Behind a drone's battery stands an upright that carries the battery's catch and a tail lamp. Origin: the deck's upper face on the centre line; x sideways, y up.
- Two brackets stand on the deck and hold the upright by M4 screws at (±72, 31).
- The catch is a spring leaf 78 mm wide, rooted from y 43 upward, on M4 screws at (±24, 48).
- Lamp housing: a flange x ±53, y 5 to 41, on M3 screws at (±48, 10) and (±48, 36).
- Lamp board: behind that housing, on M3 screws at (±32, 23).
- The battery and its holder are 2 to 5 mm ahead of the upright's front face, so nothing may stick out there.
- Load: a 5.6 kg pack rebounding at 3 g pulls the catch up with 165 N. A thumb also pulls the leaf aft with about 10 N.
- 3,000 a year, outdoors.

All ten screws come from the rear and the battery leaves no room for nuts in front, so the plate itself must hold the threads. That sets its thickness: 4 mm gives an M4 screw nearly six turns. It is laser-cut from 6061-T6, tapped in a jig and anodised, with no form tool to pay for.

The outline follows its loads. It is 164 mm wide at the bottom to reach the brackets, and from 40 mm up it narrows to the catch, ending 62 mm up. The lower edge stays 0.5 mm off the deck, so the brackets alone set its height.

The catch pulls in the plane of the plate. Half of 165 N acts 48 mm from each bracket, about 4 N m. On a section 40 mm high and 4 mm thick that is 4 MPa, so the threads and not the strength decide the thickness.

CAD program (CadQuery, mm):

```python
"""Tail plate. y up from the deck, z aft."""

import cadquery as cq


def about_y(half):
    """Points, and their mirror images on the -x side."""
    return [*half, *[(-x, y) for x, y in reversed(half)]]


TAIL_T = 4
TAIL_PLATE = about_y([(82, 0.5), (82, 40), (48, 44), (40, 62)])
BRACKET_X = 72
BRACKET_HOLES = (16, 31)
CATCH_SCREWS = about_y([(24, 48)])
LAMP_Z = 23
LAMP_SCREWS = about_y([(48, LAMP_Z - 13), (48, LAMP_Z + 13)])
LAMP_BOARD_SCREWS = about_y([(32, LAMP_Z)])

plate = (
    cq.Workplane("XY")
    .polyline(TAIL_PLATE)
    .close()
    .extrude(TAIL_T)
    .edges("|Z and (not <Y)")
    .fillet(4)
    .edges("|Z and <Y")
    .fillet(2)
)

plate = (
    plate.faces(">Z")
    .workplane(origin=(0, 0, 0))
    .pushPoints(LAMP_SCREWS + LAMP_BOARD_SCREWS)
    .hole(3)
    .faces(">Z")
    .workplane(origin=(0, 0, 0))
    .pushPoints(CATCH_SCREWS + about_y([(BRACKET_X, BRACKET_HOLES[1])]))
    .hole(4)
)

result = plate
```
